- Holds one gearmotor up into its seat under a small robot.
- Datum: centre of the gearbox's output face; shaft along +y, z up, in mm.
- Gearbox: 12 wide, 10 high, y −9 to 0. Behind it is a 12 mm round can with flats 10 apart; ahead, a 4 mm bush.
- Seat above: x ±12, y −11 to 1.5, lower face at z 0.3. It bears on the gearbox at z 5.
- Screws: 2 mm thread-forming, 16 long, at x ±9, y −4.5; their pilots run 8 deep from z 0.3.
- The wheel's hub turns from y 2.2 outward. When robots pile up, a rack passes 21.6 below the shaft.
- Loads: 0.14 N m about the shaft when stalled; 5.3 N on the wheel, 13.5 ahead of the face.
- The motor may warm by 33 K.
- 80 a year.

The clamp has to squeeze the gearbox and not just enclose it. Its floor bears on the lower flat at z −5, while its top face stops 0.6 mm short of the seat, so the screws pull on the motor alone. A stall loads the clamp with 140 N mm / 12 mm = 12 N and the wheel with 5.3 N x 13.5 mm / 4.5 mm = 16 N, which is little for two screws with about 5 mm of full thread each.

PA12 powder printing suits 80 small blocks with a shaped hollow, and nylon stands the motor's warmth.

- The outline matches the seat, 24 x 12.5 mm, and clears the hub by 0.7 mm.
- A depth of 8.5 mm leaves 3.8 mm under the gearbox and uses the 16 mm screw well.
- Endwise, a lip stands in front of the gearbox, and shoulders behind catch its corners where the round can is narrower. Each has 0.15 mm of play.
- The lower edges are chamfered by 0.4 mm.

CAD program (FreeCAD, mm):

```python
"""Motor clamp. About the motor's face, as the left clamp lies: shaft along +y."""

import FreeCAD as App
import Part
from FreeCAD import Vector

DECK_W = 66
DECK_CORNER = 2
LEAD_IN = 0.4
MOTOR_W, MOTOR_H = 12, 10
GEARBOX_L, CAN_L, BRUSH_CAP_L = 9, 13.5, 1.5
SHAFT_L = 10
BUSH_D = 4
MOTOR_FACE = 31.5  # from the robot's middle
SEAT_L, SEAT_W, SEAT_PLAY = 24, 12.5, 0.3
CLAMP_GAP, CLAMP_T, CLAMP_SCREW_X = 0.6, 8.5, 9
M2_CLEAR = 2.4
SEAT_Y = (DECK_W - SEAT_W) / 2
CLAMP_SCREW_Y = MOTOR_FACE - GEARBOX_L / 2
MOTOR_L = GEARBOX_L + CAN_L + BRUSH_CAP_L


def motor_can(play=0):
    can = Part.makeCylinder((MOTOR_W + play) / 2, MOTOR_L, Vector(0, 0, -MOTOR_L))
    flats = Part.makeBox(2 * MOTOR_W, MOTOR_H, MOTOR_L, Vector(-MOTOR_W, -MOTOR_H / 2, -MOTOR_L))
    return can.common(flats)


def motor_room():
    """What seat and clamp leave free. They grip the gearbox over its flats; a lip and the corners behind it hold it endwise."""
    width, length = MOTOR_W + SEAT_PLAY, GEARBOX_L + SEAT_PLAY
    gearbox = Part.makeBox(width, MOTOR_H, length, Vector(-width / 2, -MOTOR_H / 2, -(GEARBOX_L + length) / 2))
    bush = Part.makeCylinder(BUSH_D / 2 + 2 * SEAT_PLAY, SHAFT_L)
    return gearbox.multiFuse([motor_can(2 * SEAT_PLAY), bush]).removeSplitter()


bottom = -CLAMP_GAP / 2 - CLAMP_T
clamp = Part.makeBox(SEAT_L, SEAT_W, CLAMP_T, Vector(-SEAT_L / 2, SEAT_Y - MOTOR_FACE - SEAT_W / 2, bottom))
clamp = clamp.makeFillet(DECK_CORNER, [e for e in clamp.Edges if abs(e.CenterOfMass.z - bottom - CLAMP_T / 2) < 0.01])
clamp = clamp.makeChamfer(LEAD_IN, [e for e in clamp.Edges if abs(e.CenterOfMass.z - bottom) < 0.01])
for x in (-CLAMP_SCREW_X, CLAMP_SCREW_X):
    clamp = clamp.cut(Part.makeCylinder(M2_CLEAR / 2, CLAMP_T + 2, Vector(x, CLAMP_SCREW_Y - MOTOR_FACE, bottom - 1)))
room = motor_room()
room.rotate(Vector(0, 0, 0), Vector(1, 0, 0), -90)
clamp = clamp.cut(room).removeSplitter()

result = clamp
Part.show(result)
```
